An infrared obstacle sensor looks out through a small drone's nose, and needs a dark window that passes its light but hides the parts behind.

Measure x from the middle, height from the recess's lower edge, depth from the seat.

- The recess is 22 mm wide at its foot, 20.4 mm at height 10.8, and crowned to 11.7. Lamp guides fill it beyond x ±9.05 at the foot and ±9.33 at the top.
- Behind the seat is a web, 1.07 mm thick below and 1.17 mm above. It has a slot 21 mm wide from height 0.3, and an opening 9.4 mm wide up to height 10.2. The strip under the slot can spring down.
- A circuit board lies 2.5 mm behind the seat.
- A light baffle and a soft sleeve need the inner face 4.65 mm forward at height 3.6, and 2.25 mm at 10.1. With x growing to the drone's left, the baffle stands at x -0.25 to 0.85, height 2.1 to 10.1, and the sleeve at x 1.05 to 4.65, height 5 to 8.7. The sleeve pushes outward with about 2 N.
- It must come out again, to reach two screws. Their heads, 2.7 mm across, lie at x ±6.5, height 6.4, and stand 0.65 mm ahead of the seat.
- 100,000 a year.

Dark polycarbonate can be tinted to pass infrared while looking black, and it is tough enough for small snap hooks. I mould it as an open-backed shell with sides about 1.15 mm thick.

The front folds at height 3.6, where it stands 5.9 mm ahead of the seat. Above the fold it leans back 18 degrees outside and 20 inside, which puts the inner face where baffle and sleeve need it. So the front is 1.2 mm thick at the fold, 1.5 mm at the top and 1.6 mm at the foot.

Glue would block the way to the screws, so three hooks hold the window: two of 2.2 mm at the top and one of 4 mm at the bottom. Only 2.5 mm is free behind the seat, so the hooks end 0.2 mm short of the board. At that length and 1.15 mm of thickness they hardly bend. The strip under the slot gives way instead, and is eased down to release the window.

Each barb is 0.5 mm high and catches 0.4 mm after play, enough against the sleeve's 2 N. The mould needs a slide above and one below, to form the gaps between barbs and seat.

The part in FreeCAD (millimetres):

```python
"""Window. The dark, faceted window that passes infrared.

It is drawn where it sits in the drone: X runs to the drone's left, Y toward its tail, Z up.
The seat is at y = -66.5, and the recess's lower edge at z = 53.1."""

import math
import FreeCAD as App
import Part
from FreeCAD import Vector

WALL = 1.1
DRAFT = 1
GAP = 0.1
NOSE_Y = -69.5
WEB_Y = -66.5  # the window's seat
OPENING_LOW, OPENING_HIGH, OPENING_CROWN = (11, 53.1), (10.2, 63.9), 64.8  # half width, height
WINDOW_ROWS = [(53.1, -70.6, 8.6, 9), (56.7, -72.4, 8.1, 9.1), (64.9, -69.8, 9.1, 9.25)]  # height, y of its face, half width of its face and of its sides
SENSOR_Z = (53.4, 63.3)
HOOKS, HOOK_T, HOOK_BARB = [(2.4, 2.2, 1), (-2.4, 2.2, 1), (0, 4, -1)], 1.15, 0.5  # the window's hooks: x, width, up or down
NOSE_BOARD_Y = -63
NOSE_BOARD_T = 1


def polygon(points):
    """A closed wire through the points."""
    return Part.makePolygon([*points, points[0]])


def both(corners):
    """Half an outline, completed by its mirror image."""
    return [*corners, *((-x, y) for x, y in corners[::-1])]


def opening(inset):
    """The nose's opening, narrowing toward the front. The window stays clear of its sides and corners."""
    low_x, low_z = OPENING_LOW[0] - inset, OPENING_LOW[1] + inset
    high_x, high_z = OPENING_HIGH[0] - inset, OPENING_HIGH[1] - inset
    crown = OPENING_CROWN - inset
    rise = crown - high_z
    radius = (high_x ** 2 + rise ** 2) / (2 * rise)
    centre = crown - radius
    wires = []
    for depth in (0, 10):
        y = WEB_Y + 2 - depth
        shrink = depth * math.tan(math.radians(DRAFT))
        scale = 1 - shrink / radius
        x, z = high_x * scale, centre + (high_z - centre) * scale
        right, left = Vector(x, y, z), Vector(-x, y, z)
        sides = Part.makePolygon([
            right,
            Vector(low_x - shrink, y, low_z + shrink),
            Vector(shrink - low_x, y, low_z + shrink),
            left,
        ])
        arc = Part.Arc(left, Vector(0, y, crown - shrink), right).toShape()
        wires.append(Part.Wire([*sides.Edges, arc]))
    return Part.makeLoft(wires, True, True)


def window_wedge(inset):
    """The window's faceted body, running on past the seat."""
    rows = [(z + inset * (1 - k), y + inset * 1.1, half - inset, side - inset) for k, (z, y, half, side) in enumerate(WINDOW_ROWS)]
    wires = []
    for z, y, half, side in rows:
        corners = both([(half, y), (side - 0.03, NOSE_Y + inset * 1.1), (side + 0.01, WEB_Y + inset + 1)])
        wires.append(polygon([Vector(u, v, z) for u, v in corners]))
    wedge = Part.makeLoft(wires, True, True)
    limit = opening(min(inset + 0.05, 0.6)).translated(Vector(0, 0, -inset / 2))
    return wedge.common(limit)


def hook_edge(way):
    return SENSOR_Z[way > 0] - way * GAP


def hook_root(x, width, way):
    """The block that ties a hook to the window's walls, narrowing toward the tail."""
    edge = hook_edge(way)
    z0, z1 = sorted((edge - way * (HOOK_T + 0.2), edge + way * 3))
    wires = []
    for depth in (0, 10):
        y = NOSE_Y - 4 + depth
        shrink = depth * math.tan(math.radians(DRAFT))
        half = width / 2 + 0.2 - shrink
        wires.append(polygon([
            Vector(x - half, y, z0 + shrink),
            Vector(x + half, y, z0 + shrink),
            Vector(x + half, y, z1 - shrink),
            Vector(x - half, y, z1 - shrink),
        ]))
    return Part.makeLoft(wires, True, True)


def window_hook(x, width, way):
    """An upper hook for way 1, the lower for -1. The sill under the window springs aside for it, and is eased down to uncover the nose's screws."""
    edge, back, tip = hook_edge(way), WEB_Y + WALL + 0.2 + way * 0.05, NOSE_BOARD_Y - NOSE_BOARD_T - 0.2
    side = [(WEB_Y, 0), (back, 0), (back, HOOK_BARB), (back + 0.25, HOOK_BARB), (tip, -0.05), (tip, -HOOK_T), (WEB_Y, -HOOK_T)]
    face = Part.Face(polygon([Vector(x - width / 2, y, edge + way * up) for y, up in side]))
    return face.extrude(Vector(width, 0, 0))


# The hollow leaves the hooks' roots standing
hollow = window_wedge(1.15).cut([hook_root(*hook) for hook in HOOKS])
part = window_wedge(0).cut(hollow)

# Cut flush at the seat
part = part.cut(Part.makeBox(30, 10, 30, Vector(-15, WEB_Y, 45 + 5)))

part = part.fuse([window_hook(*hook) for hook in HOOKS])

result = part.removeSplitter()
Part.show(result)
```
